The middle finger of a prosthetic hand has to be tied to a clear plastic shell, formed over one wearer's palm. Design the piece that ties it.

Datum: the lower of two M2.5 screws, on the flat face that the finger's base and frame offer you. The second screw is 6.5 mm higher, toward the back of the hand. Motor leads leave that face 2.8 mm above the datum and 4.2 mm toward the little finger, and must lift out sideways with their plug on.

The shell can be held at two spots. One is 24.4 mm behind the face and 16.4 mm below the datum, where the surface looks forward and 31 degrees down. The other is 25.4 mm behind and 23.7 mm above, looking forward and 38 degrees up. They lean 8 and 4 degrees toward the index finger.

A bag pushes the finger open with 50 N, 59 mm ahead of the face. If it slips past the middle joint, it pushes as hard 82 mm ahead. Sweat reaches it. 100 a year, and the next wearer's spots will differ.

The spots change with each wearer, so I want a flat blank and a few bends: 2.5 mm stainless 304, laser-cut and bent over a former, with no tool to pay for.

A straight foot lies on the face, and two legs run back from it, 26 mm apart. The bag's moment is 50 x 59 = 2,950 N mm, so each leg carries 2,950 / 26 = 113 N. That force bends the foot at the lower screw, 12 mm from the leg. I widen the foot to 13 mm there: 113 x 12 / ((13 - 2.7) x 2.5² / 6) = 126 MPa, against about 230 at yield.

A bag that slips past the middle joint sets the sheet's thickness. The moment is then 50 x 82 = 4,100 N mm, and each leg carries 158 N. A foot of 2 mm would see 276 MPa and yield; at 2.5 mm it sees 158 x 12 / ((13 - 2.7) x 2.5² / 6) = 177 MPa. That margin of 1.3 is still to be proved by test.

The screws are M2.5 x 8: past 2.5 mm of tab and 1.2 mm of frame, they hold by 4.3 mm in the 5 mm base. The rivets are 5.1 mm long as set, and filling the far countersink takes 1.3 mm more, so 2.5 x 8 rivets are cut to 6.5 mm.

The legs narrow to 5.5 mm and have three perforations each. Each ends in a 7.5 mm eye, bent and skewed to lie on the shell, and countersunk for a 2.5 mm rivet. The perforation beside each eye's bend is drilled after bending, so that it stays round. A 4.4 mm notch, open to the side, frees the leads.

The model, in CadQuery:

```python
"""Middle tab. The origin is on the knuckle's axis, with x forward, y toward the little finger and z toward the back of the hand; the brief's datum lies at (-18.2, 0, 5)."""

import math
import cadquery as cq

BACK = -12
BASE_T = 5
BASE_BACK = BACK - BASE_T
BASE_SCREWS = (5, 11.5)
WIRE_HOLE = (4.2, 7.8)
SHEET = 1.2
STATION_W = 13.4
TAB_W, TAB_T, TAB_R, TAB_FOOT, TAB_HOLE, TAB_HOLE_R, TAB_PITCH, SCREW_HOLE = 5.5, 2.5, 2, (-7, 19), (2.8, 2.6), 1.1, 4, 2.7
TAB_X, TAB_FOOT_W, TAB_FLARE, TAB_FIRST = BASE_BACK - SHEET - TAB_T / 2, 8.5, (3.5, 8), 6.6
TAB_WING_W, TAB_WING = 13, (-3.5, -1, 13.5, 16)  # the foot widens round its screws
TABS = {"index": ((19.1, 92, 40, 55), (16.5, 86, -37, 61)), "middle": ((19.1, 89, 10, 58), (21.3, 71, -8, 33)),  # the middle's legs are set for 2.5 mm sheet
        "ring": ((18.9, 79, 2, 34), (18, 58, 18, 21)), "little": ((19.2, 85, -51, 30), (9.8, 56, 50, 32))}
TAB_EYE_D = 7.5
TAB_EYE_AT = 3.8
TAB_RIVET = (2.5, 4.7, 5.1)
TAB_NOTCH = 4.4


def strip(name):
    """The foot and both legs as one bent strip, with the legs running on past their ends."""
    ends = [[(leg * cq.Location((TAB_W, 0, z))).toTuple()[0] for z in (TAB_T / 2, -TAB_T / 2)] for leg in tab_legs(name)]
    (palm_out, palm_in), (back_out, back_in) = [[(p[0], p[2]) for p in end] for end in ends]
    low, high = [TAB_T / 2 * math.tan(math.radians(bend / 2)) for _, bend, _, _ in TABS[name]]
    front, rear = TAB_X + TAB_T / 2, TAB_X - TAB_T / 2
    outline = [palm_out, (front, TAB_FOOT[0] - low), (front, TAB_FOOT[1] + high), back_out,
               back_in, (rear, TAB_FOOT[1] - high), (rear, TAB_FOOT[0] + low), palm_in]
    return (
        cq.Workplane("XZ", origin=(0, TAB_FOOT_W / 2, 0))
        .polyline(outline).close().extrude(TAB_FOOT_W)
        .edges("|Y").edges(">>X[-2]").fillet(TAB_R)
        .edges("|Y").edges(">X").fillet(TAB_R + TAB_T)
    )


def tab_legs(name):
    """The place of each leg's end, in the digit's frame: x runs out along the leg, z away from the other leg."""
    return [cq.Location((TAB_X, 0, z), (0, 1, 0), -side * (90 + bend)) * cq.Location((length, 0, 0), (1, 0, 0), 90 + side * 90)
            for side, z, (length, bend, *_) in zip((-1, 1), TAB_FOOT, TABS[name])]


def tab_holes(length):
    """How far each perforation lies from the end of a leg. The last, beside the eye's bend, is drilled after bending"""
    return [length - TAB_FIRST - k * TAB_PITCH for k in range(int((length - TAB_FIRST) / TAB_PITCH))]


def ankle(skew, angle):
    """Where the eye's bend begins, from the leg's end; y runs along the bend."""
    x = -(TAB_R + TAB_T / 2) * math.tan(math.radians(angle / 2)) / math.cos(math.radians(skew))
    return cq.Location((x, 0, 0), (0, 0, 1), skew)


def sole(skew, angle):
    """Where that bend ends."""
    return ankle(skew, angle) * cq.Location((0, 0, TAB_R + TAB_T / 2), (0, 1, 0), -angle) * cq.Location((0, 0, -TAB_R - TAB_T / 2))


def eye_outline(skew):
    """The eye's centre, and the corners of its neck, from the end of the bend."""
    half, y = TAB_W / 2 / math.cos(math.radians(skew)), -0.6 * TAB_EYE_AT * math.tan(math.radians(skew))
    return (TAB_EYE_AT, y), [(0, half), (0, -half), (TAB_EYE_AT, y - TAB_EYE_D / 2), (TAB_EYE_AT, y + TAB_EYE_D / 2)]


def tab_rivets(name):
    return [leg * sole(skew, angle) * cq.Location((*eye_outline(skew)[0], TAB_T / 2)) for leg, (_, _, skew, angle) in zip(tab_legs(name), TABS[name])]


def tab_wings():
    """The corners (y, z) of the foot's wide part."""
    edge = [(width / 2, z) for width, z in zip((TAB_FOOT_W, TAB_WING_W, TAB_WING_W, TAB_FOOT_W), TAB_WING)]
    return edge + [(-y, z) for y, z in reversed(edge)]


def tab(name, drilled=True):
    """At the lower screw, 50 N bend the foot with 126 MPa from 59 mm ahead of the face, and with 177 from 82 mm."""
    part = strip(name)
    depth = 1.2 * TAB_T
    for leg, (length, _, skew, angle) in zip(tab_legs(name), TABS[name]):
        last, *others = reversed(tab_holes(length))
        flare = [(TAB_W + 1, TAB_W / 2), (TAB_W + 1, TAB_FOOT_W / 2), (TAB_FLARE[0] - length, TAB_FOOT_W / 2), (TAB_FLARE[1] - length, TAB_W / 2)]
        sides = (
            cq.Workplane("XY", origin=(0, 0, -depth / 2))
            .polyline(flare).close().extrude(depth)
            .mirror("XZ", union=True)
        )
        drill = cq.Workplane("XY", origin=(0, 0, -depth / 2)).moveTo(-last, 0).circle(TAB_HOLE[1] / 2).extrude(depth)
        slots = (
            cq.Workplane("XY", origin=(0, 0, -depth / 2))
            .pushPoints([(-s, 0) for s in others]).rect(*TAB_HOLE).extrude(depth)
            .edges("|Z").fillet(TAB_HOLE_R)
        )
        for tool in (sides, drill, slots):
            part = part.cut(tool.val().moved(leg))
        bend, (centre, neck) = leg * ankle(skew, angle), eye_outline(skew)
        end = cq.Workplane("XY").box(2 * TAB_W, 4 * TAB_W, depth, centered=(False, True, True))
        part = part.cut(end.val().moved(bend))

        curl = (
            cq.Workplane("YZ")
            .rect(2 * neck[0][1], TAB_T)
            .revolve(angle, (0, TAB_R + TAB_T / 2, 0), (-1, TAB_R + TAB_T / 2, 0))
        )
        eye = (
            cq.Workplane("XY", origin=(0, 0, -TAB_T / 2))
            .polyline(neck).close().extrude(TAB_T)
            .moveTo(*centre).circle(TAB_EYE_D / 2).extrude(TAB_T)
        )
        part = part.union(curl.val().moved(bend)).union(eye.val().moved(leg * sole(skew, angle)))
    if drilled:
        for rivet in tab_rivets(name):
            part = (
                part.copyWorkplane(cq.Workplane(cq.Plane(rivet)))
                .pushPoints([(0, 0)])
                .cskHole(TAB_RIVET[0], TAB_RIVET[1], 90, depth=TAB_T + 1)
            )
    wings = cq.Workplane("YZ", origin=(TAB_X - TAB_T / 2, 0, 0)).polyline(tab_wings()).close().extrude(TAB_T)
    # Round the motor leads, and open to the side.
    openings = (
        cq.Workplane("YZ", origin=(TAB_X - TAB_T, 0, 0))
        .pushPoints([(STATION_W / 2, WIRE_HOLE[1])])
        .slot2D(STATION_W - 2 * WIRE_HOLE[0] + TAB_NOTCH, TAB_NOTCH)
        .pushPoints([(0, z) for z in BASE_SCREWS])
        .circle(SCREW_HOLE / 2)
        .extrude(2 * TAB_T)
    )
    return part.union(wings).cut(openings)


result = tab("middle")
```
